A toy's leg case is two plates around a gear train; legs work on both outer faces. Two cases per toy: 400,000 plates a year. One shape should do for all.

Datum: pinion axis, mid-plane of the case. Everything but the pinion comes in pairs, at ±x.

- Gears 4.8 mm wide turn between the plates. Pinion hub Ø4.8 at the centre; crank gear hubs Ø14.9 at x 16.5, ending 4.8 mm out. Each crank gear has two dotted teeth for timing.
- Upper rockers at (14.8, 14.5): eye 2.1 mm thick, Ø3.25 hole with a 5.6 x 2.2 mm slot along the rocker, which swings from 16 to 57 degrees above outward, or up to 71 with the leg on its spare knee hole.
- Lower pivot pins at (31, -9.5): Ø3.35 with crush ribs 3.5 mm across, pushed 4.6 mm in from a face 7.5 mm out.
- Body posts at (7.3, 12.2): Ø3.8 until 3.9 mm short of the mid-plane, then Ø3.1, barbs catching 3.5 mm beyond it. The case rests against gussets on the posts, which end 7.5 mm short of the mid-plane.
- Brace pins Ø2.5 at (7.7, -12.5), snapped in from below.

A held leg loads a crank gear with 85 N mm.

I mould the plate in ABS, 2 mm thick, with panels thinned to 1.1 mm between ribs and rings. It starts 2.5 mm from the mid-plane, which leaves 0.1 mm beside each gear.

Tubes round the posts and lower pivots reach the mid-plane and set the gap. One of each pair carries a ribbed peg and the other a socket, placed so that a plate turned round fits its twin. One shape then serves all four places.

The crank hubs run in 15.1 mm openings, with raised rings round them so that links stay off the panels. The upper rockers go on 3 mm pegs with two lugs, set at 125 degrees. The rocker's slot never comes within 50 degrees of that, on either knee hole, so it can't fall off. Two windows beside each peg let the mould form the lugs' undersides.

The brace notches have their way in to one side, so the pin springs past a lip. Small pointers on the inner face show where the dotted teeth belong.

CAD program (CadQuery, mm):

```python
"""Side plate. Its outer face, with the pockets and the pivots, looks toward +Z."""

import math
import cadquery as cq

DRAFT = 1
LEAST_DRAFT = 0.6  # on deep walls and in holes
JOURNAL_PLAY = 0.2  # on the diameter of a gear's hub
FLOAT = 0.1  # at each face of an eye; it keeps a foot within 5 mm of its plane
SLIP = 0.1  # of a piece that is laid or slid in
SHANK_PLAY = 0.05  # a pushed-in peg is clear of its hole
RIB_GRIP = 0.1  # and only the crests of its four crush ribs grip, with 15 to 30 N
RIB_CREST = 0.06
RIB_FLANK = 0.4
RIB_L = 4.6  # on a pin, from its tip
SEAT_L = 2.6  # parallel length of a hole that grips or bears
LEAD = 0.3  # lead-in chamfer
EYE_LEAD = 0.15  # of a keyhole, whose rim the lugs bear on
EDGE = 0.4  # edge radius
WALL = 1.2
CRANK_X = 16.5
UPPER_PIVOT = (14.8, 14.5)
LOWER_PIVOT = (31, -9.5)
PLATE_IN = 2.5
PLATE_OUT = 4.5
LINK_T = 1.8
LEG_T = 2.6
BEAD_H = 0.3
BEAD_Z = PLATE_OUT + BEAD_H  # the links run on raised rings, clear of the plate
LINK_Z = BEAD_Z + FLOAT  # rod and upper rocker
LEG_Z = LINK_Z + LINK_T + FLOAT + LEG_T / 2
LOWER_Z = LEG_Z + LEG_T / 2 - LINK_T
BOSS_Z = LOWER_Z - FLOAT
UPPER_EYE_T = 2.1
PLATE_LUG_Z = LINK_Z + UPPER_EYE_T + FLOAT
PEG_D = 3
LUG_W = 1.7
LUG_REACH = 2.55
LUG_T = 1.3
WINDOW_D = 2.3  # lets the mould form the underside of a lug
WINDOW_R = 1.75
PLATE_LUG_ANGLE = 125
PLATE_BOTTOM = -15
PLATE_SADDLE = 17
PLATE_EAR = (15.6, 20.2)
PLATE_FLANK = (30.6, 5)
PLATE_HEEL_X = 36.6
EAR_R = 3.5
HEEL_R = 5.5
PLATE_RIM = 2.2
PLATE_RIB = 2
POCKET_DEPTH = 0.9
CRANK_RING_R = 10
PINION_RING_R = 6.6
PINION_GROOVE_R = (4.3, 5.4)
PINION_BEAD_R = (5.5, 6.4)
CRANK_BEAD_D = 17
POINTER = (26.8, 2, 0.3)  # timing mark on the inner face: x of its point, length and height
BOSS_RING_R = 5.4
NOTCH_RING_R = 3.6
SPOKE_ANGLE = 33
POST = (7.3, 12.2)
POST_D = 3.9
POST_NECK_D = 3.2  # the barbs of a post catch behind it
POST_LEDGE = 3.5
BOSS_D = 6.5
SPACER_D = 7.6
DOWEL_D = 5.1  # hollow pegs that pair two plates
DOWEL_L = 2.4
BRACE = (7.7, -12.5)
NOTCH_D = 2.7
NOTCH_SHIFT = (0.45, 0.7)  # the way in lies to one side of the seat, so the brace's pin springs past a lip
NOTCH_MOUTH = 4.2
HUB_D = 14.9
PINION_HUB_D = 4.8
EYE_D = 7.5
PIVOT_PIN_D = 3.4
SLOPE = math.tan(math.radians(DRAFT))
LEAST_SLOPE = math.tan(math.radians(LEAST_DRAFT))


def heading(a, b):
    return math.degrees(math.atan2(b[1] - a[1], b[0] - a[0]))


def turned(*outline):
    """A solid of revolution about Z through (radius, z) points."""
    points = [(0, outline[0][1]), *outline, (0, outline[-1][1])]
    return cq.Workplane("XZ").polyline(points).close().revolve(360, (0, 0, 0), (0, 1, 0))


def peg(d, root, tip, lead=LEAD, slope=SLOPE):
    """A round boss along Z, d across at its root, chamfered at its tip."""
    r = d / 2 - abs(tip - root) * slope
    return turned((d / 2, root), (r, tip - math.copysign(lead, tip - root)), (r - lead, tip))


def ribs(hole, root, tip):
    """Crush ribs along Z, larger by RIB_GRIP over their crests than the hole that they are pushed into."""
    return (
        cq.Workplane("XY", origin=(0, 0, root))
        .polarArray((hole + RIB_GRIP + RIB_CREST) / 2 - RIB_FLANK / math.sqrt(2), 0, 360, 4)
        .polygon(4, RIB_FLANK * math.sqrt(2))
        .extrude(tip - root)
        .intersect(peg(hole + RIB_GRIP, root, tip, lead=LEAD + 2 * SLIP, slope=0))
    )


def ribbed_peg(hole, root, tip):
    """A peg along -Z that is clear of that hole but for its ribs."""
    return peg(hole - SHANK_PLAY, root, tip, slope=0).union(ribs(hole, min(root, tip + RIB_L), tip))


def bore(d, mouth, floor, slope=0, lead=LEAD):
    """A hole along Z, d across at its floor, with a lead-in at its mouth."""
    step, r = math.copysign(lead, floor - mouth), d / 2 + abs(floor - mouth) * slope
    return turned((r + lead, mouth), (r, mouth + step), (d / 2, floor))


def seat(d, mouth, floor, length=SEAT_L):
    """A hole along Z that is parallel for a length at its floor, and drafted from there to its mouth."""
    way, r = math.copysign(1, floor - mouth), d / 2 + (abs(floor - mouth) - length) * LEAST_SLOPE
    return turned((r + LEAD, mouth), (r, mouth + way * LEAD), (d / 2, floor - way * length), (d / 2, floor))


def windows(bottom, lug_z):
    """The two openings under the lugs of a bayonet peg."""
    core = cq.Workplane("XY", origin=(0, 0, bottom)).circle(PEG_D / 2).extrude(lug_z - bottom)
    return (
        cq.Workplane("XY", origin=(0, 0, bottom))
        .pushPoints([(WINDOW_R, 0), (-WINDOW_R, 0)])
        .circle(WINDOW_D / 2)
        .extrude(lug_z - bottom)
        .cut(core)
    )


def bayonet(root, lug_z):
    """A peg with two lugs along X."""
    return (
        cq.Workplane("XY", origin=(0, 0, lug_z))
        .slot2D(2 * LUG_REACH, LUG_W)
        .extrude(LUG_T)
        .faces(">Z")
        .edges()
        .chamfer(LEAD)
        .union(peg(PEG_D, root, lug_z + LUG_T + 0.1, slope=0))
    )


def both_ends(tool, x, y):
    return tool.translate((x, y, 0)).mirror("YZ", union=True)


def plate_lugs(tool):
    return both_ends(tool.rotate((0, 0, 0), (0, 0, 1), PLATE_LUG_ANGLE), *UPPER_PIVOT)


def plate_outline():
    ear, flank, heel = PLATE_EAR, PLATE_FLANK, (PLATE_HEEL_X, PLATE_BOTTOM)
    outline = (
        cq.Workplane("XY")
        .moveTo(*heel)
        .threePointArc(flank, ear)
        .threePointArc((0, PLATE_SADDLE), (-ear[0], ear[1]))
        .threePointArc((-flank[0], flank[1]), (-heel[0], heel[1]))
        .close()
    )
    return (
        cq.Sketch()
        .face(outline.val())
        .vertices(">Y")
        .fillet(EAR_R)
        .reset()
        .vertices("<Y")
        .fillet(HEEL_R)
        .reset()
    )


def discs(r, *centres):
    return cq.Workplane("XY").pushPoints(centres).circle(r).extrude(POCKET_DEPTH)


def plate_pockets():
    """The thin panels between the rim, the rings and the ribs of a side plate.

    They are drawn smaller by EDGE all round, then grown by it, which rounds their corners.
    """
    ear, heel = cq.Vector(*PLATE_EAR), cq.Vector(PLATE_HEEL_X, PLATE_BOTTOM)
    flank = cq.Edge.makeThreePointArc(ear, cq.Vector(*PLATE_FLANK), heel)
    saddle = cq.Edge.makeThreePointArc(cq.Vector(-ear.x, ear.y), cq.Vector(0, PLATE_SADDLE), ear)
    rim, rib = PLATE_RIM + EDGE, PLATE_RIB + 2 * EDGE
    centre, flank_r = flank.arcCenter(), flank.radius() - rim
    above_rim = cq.Workplane("XY", origin=(0, PLATE_BOTTOM + rim, 0)).box(
        2 * PLATE_HEEL_X, PLATE_EAR[1] - PLATE_BOTTOM, POCKET_DEPTH, centered=(True, False, False)
    )
    panels = (
        discs(flank_r, (centre.x, centre.y))
        .intersect(discs(flank_r, (-centre.x, centre.y)))
        .intersect(above_rim)
        .cut(discs(saddle.radius() + rim, (0, saddle.arcCenter().y)))
        .cut(discs(PINION_RING_R + EDGE, (0, 0)))
    )
    for (x, y), r in [((CRANK_X, 0), CRANK_RING_R), (POST, BOSS_RING_R), (UPPER_PIVOT, BOSS_RING_R), (LOWER_PIVOT, BOSS_RING_R), (BRACE, NOTCH_RING_R)]:
        panels = panels.cut(discs(r + EDGE, (x, y), (-x, y)))
    for angle in (SPOKE_ANGLE, *[heading((CRANK_X, 0), to) for to in (LOWER_PIVOT, BRACE)]):
        spoke = cq.Workplane("XY").box(CRANK_X, rib, POCKET_DEPTH, centered=(False, True, False))
        panels = panels.cut(both_ends(spoke.rotate((0, 0, 0), (0, 0, 1), angle), CRANK_X, 0))
    groove = (
        discs(PINION_GROOVE_R[1] - EDGE, (0, 0))
        .cut(discs(PINION_GROOVE_R[0] + EDGE, (0, 0)))
        .cut(cq.Workplane("XY").box(2 * PINION_BEAD_R[0], rib, POCKET_DEPTH, centered=(True, True, False)))
    )
    return (
        panels.union(groove)
        .faces(">Z")
        .wires()
        .toPending()
        .offset2D(EDGE, "arc")
        .extrude(-POCKET_DEPTH, combine=False)
    )


thickness = PLATE_OUT - PLATE_IN
plate = (
    cq.Workplane("XY", origin=(0, 0, PLATE_IN))
    .placeSketch(plate_outline())
    .extrude(thickness)
    .faces("|Z")
    .edges()
    .fillet(EDGE)
)
plate = plate.cut(plate_pockets().translate((0, 0, PLATE_OUT - POCKET_DEPTH)))

# notches that the brace snaps into
way_in = (BRACE[0] - NOTCH_SHIFT[0], BRACE[1] - NOTCH_SHIFT[1])
notches = (
    cq.Workplane("XY", origin=(0, 0, PLATE_IN))
    .pushPoints([BRACE])
    .circle(NOTCH_D / 2)
    .extrude(thickness)
    .pushPoints([way_in])
    .circle(NOTCH_D / 2)
    .extrude(thickness)
    .pushPoints([(way_in[0], way_in[1] - NOTCH_D / 2)])
    .rect(NOTCH_D, NOTCH_D)
    .extrude(thickness)
    .polyline([(BRACE[0] - NOTCH_MOUTH / 2, PLATE_BOTTOM), (BRACE[0] + NOTCH_MOUTH / 2, PLATE_BOTTOM), BRACE])
    .close()
    .extrude(thickness)
    .mirror("YZ", union=True)
)
plate = plate.cut(notches)

pinion_bead = peg(2 * PINION_BEAD_R[1], PLATE_OUT, BEAD_Z, lead=EYE_LEAD).cut(
    bore(2 * PINION_BEAD_R[0], BEAD_Z, PLATE_OUT, lead=EYE_LEAD)
)
plate = plate.union(pinion_bead).cut(bore(PINION_HUB_D + JOURNAL_PLAY, PLATE_IN, PLATE_OUT))
plate = plate.union(both_ends(peg(CRANK_BEAD_D, PLATE_OUT, BEAD_Z, lead=EYE_LEAD), CRANK_X, 0))
plate = plate.cut(both_ends(bore(HUB_D + JOURNAL_PLAY, PLATE_IN, BEAD_Z), CRANK_X, 0))

# a dotted tooth of each crank gear faces one of these pointers when the case is in time
pointer = (
    cq.Workplane("XY", origin=(0, 0, PLATE_IN))
    .polyline([(0, 0), (POINTER[1], -POINTER[1] / 2), (POINTER[1], POINTER[1] / 2)])
    .close()
    .extrude(-POINTER[2])
)
plate = plate.union(both_ends(pointer, POINTER[0], 0))

for (x, y), hole, floor, side in ((POST, POST_D, POST_LEDGE, -1), (LOWER_PIVOT, PIVOT_PIN_D, PLATE_IN, 1)):
    plate = (
        plate.union(both_ends(peg(BOSS_D, PLATE_OUT, BOSS_Z), x, y))
        .union(both_ends(peg(SPACER_D, PLATE_IN, 0, lead=0.1), x, y))
        .cut(both_ends(seat(hole, BOSS_Z, floor), x, y))
    )
    # a peg here, and its socket opposite: all four plates are alike
    plate = plate.union(ribbed_peg(DOWEL_D, 0, -DOWEL_L).translate((side * x, y, 0)))
    plate = plate.cut(bore(DOWEL_D, 0, PLATE_IN).translate((-side * x, y, 0)))
plate = plate.cut(both_ends(bore(POST_NECK_D, -DOWEL_L, POST_LEDGE, LEAST_SLOPE), *POST))
plate = plate.cut(peg(POST_NECK_D, PLATE_IN, WALL - DOWEL_L).translate((*LOWER_PIVOT, 0)))

plate = (
    plate.union(plate_lugs(peg(EYE_D, PLATE_OUT, BEAD_Z, lead=EYE_LEAD)))
    .union(plate_lugs(bayonet(PLATE_OUT, PLATE_LUG_Z)))
    .cut(plate_lugs(windows(PLATE_IN, PLATE_LUG_Z)))
)

result = plate
```
